- One of two feet on which a 180 kg outdoor breaker stands on its pole bracket.
- Datum: bracket's top face, and the outer face of the tank's side wall.
- The wall is 544 mm long and its lower edge must stand 40 mm above the bracket, since a drain plug hangs under the floor.
- Bracket bolts: two M12 per foot, 35 mm outside the wall and 215 mm either side of its middle. Their spacing along the foot varies by ±10 mm between brackets.
- Load per bolt with the lines on one side broken: about 1.5 kN down, or 0.6 kN up.
- Rain stands on the joint, and the bolts crush any coating there.
- Needed: 3,000 a year.

A foot that joins an upright wall to a flat bracket is an angle. It is folded from 4.76 mm sheet, with its openings laser-cut in the flat. Stainless 304 is left unpainted, because paint under the bolts would be crushed and let rust start.

The upright leg is 46 mm high, so it laps the wall by 6 mm for the weld and holds the tank 40 mm up. The flat leg is 49 mm wide. A 24 mm washer at 35 mm then ends 2 mm inside the edge and well clear of the 6 mm inside bend.

The slots are 15 × 40 mm and run along the rail. An M12 bolt can move ±14 mm, which covers the brackets' ±10.

Uplift bends the flat leg: 0.6 kN at 30 mm, spread over some 60 mm of rail, gives about 80 MPa. The rail is 556 mm long and has two 13 mm holes in its upright leg.

CAD program (build123d, mm):

```python
"""Base rail."""

from math import atan2, cos, degrees, radians, sin
from build123d import *

T5 = 4.76
EDGE_BREAK = 0.3  # pieces that are too long or too limp for the tumbler have their cut edges brushed
TANK_X = 260
RAIL_W, RAIL_H, RAIL_L = 49, 46, 556
MOUNT_X, MOUNT_Y, MOUNT_D, MOUNT_SLOT = 295, 215, 15, 40  # M12 bolts into the pole bracket
RAIL_HOLE_D, RAIL_HOLE_Y, RAIL_HOLE_Z = 13, 258, 26


def polar(r, angle, about=(0, 0)):
    return about[0] + r * cos(radians(angle)), about[1] + r * sin(radians(angle))


def heading(a, b):
    return degrees(atan2(b[1] - a[1], b[0] - a[0]))


def outline(points, plane=Plane.XY):
    """A closed outline through (u, v) or (u, v, corner radius)."""
    with BuildSketch(plane) as sketch:
        with BuildLine():
            Polyline(*[p[:2] for p in points], close=True)
        make_face()
        for u, v, radius in (p for p in points if len(p) == 3):
            fillet(sketch.vertices().sort_by_distance((u, v, 0))[0], radius)
    return sketch.sketch


def bent(points, t, radius, plane=Plane.XY):
    """The section of a bent sheet: one face runs through the points, and the metal lies on its left."""
    ways = [heading(a, b) for a, b in zip(points, points[1:])]
    near, far = [points[0]], [polar(t, ways[0] + 90, points[0])]
    for point, before, after in zip(points[1:], ways, ways[1:]):
        turn = (after - before + 180) % 360 - 180
        near.append((*point, radius + t * (turn > 0)))
        far.append((*polar(t / cos(radians(turn / 2)), before + turn / 2 + 90, point), radius + t * (turn < 0)))
    return outline([*near, points[-1], polar(t, ways[-1] + 90, points[-1]), *far[::-1]], plane)


def break_edges(sheet, t, by, hole=0):
    """Breaks the cut edges of the piece that is open, and of its holes of one diameter; by 0, it stays as cut."""
    if by:
        cuts = sheet.faces().filter_by(GeomType.PLANE).filter_by(lambda face: 2 * face.area < t * face.outer_wire().length)
        rims = sheet.edges().filter_by(GeomType.CIRCLE).filter_by(lambda edge: abs(2 * edge.radius - hole) < 0.01)
        chamfer(cuts.edges().filter_by(lambda edge: edge.length > 1.1 * t) + rims, by)


edge = EDGE_BREAK

with BuildPart() as rail:
    extrude(bent([(0, RAIL_H), (0, 0), (RAIL_W, 0)], T5, 6, Plane.XZ), RAIL_L / 2, both=True)
    with BuildSketch():
        with Locations(*[(MOUNT_X - TANK_X, s * MOUNT_Y) for s in (-1, 1)]):
            SlotOverall(MOUNT_SLOT, MOUNT_D, rotation=90)
    with BuildSketch(Plane.YZ):
        with Locations(*[(s * RAIL_HOLE_Y, RAIL_HOLE_Z) for s in (-1, 1)]):
            Circle(RAIL_HOLE_D / 2)
    extrude(amount=T5, mode=Mode.SUBTRACT)
    break_edges(rail, T5, edge, RAIL_HOLE_D)

result = rail.part
```
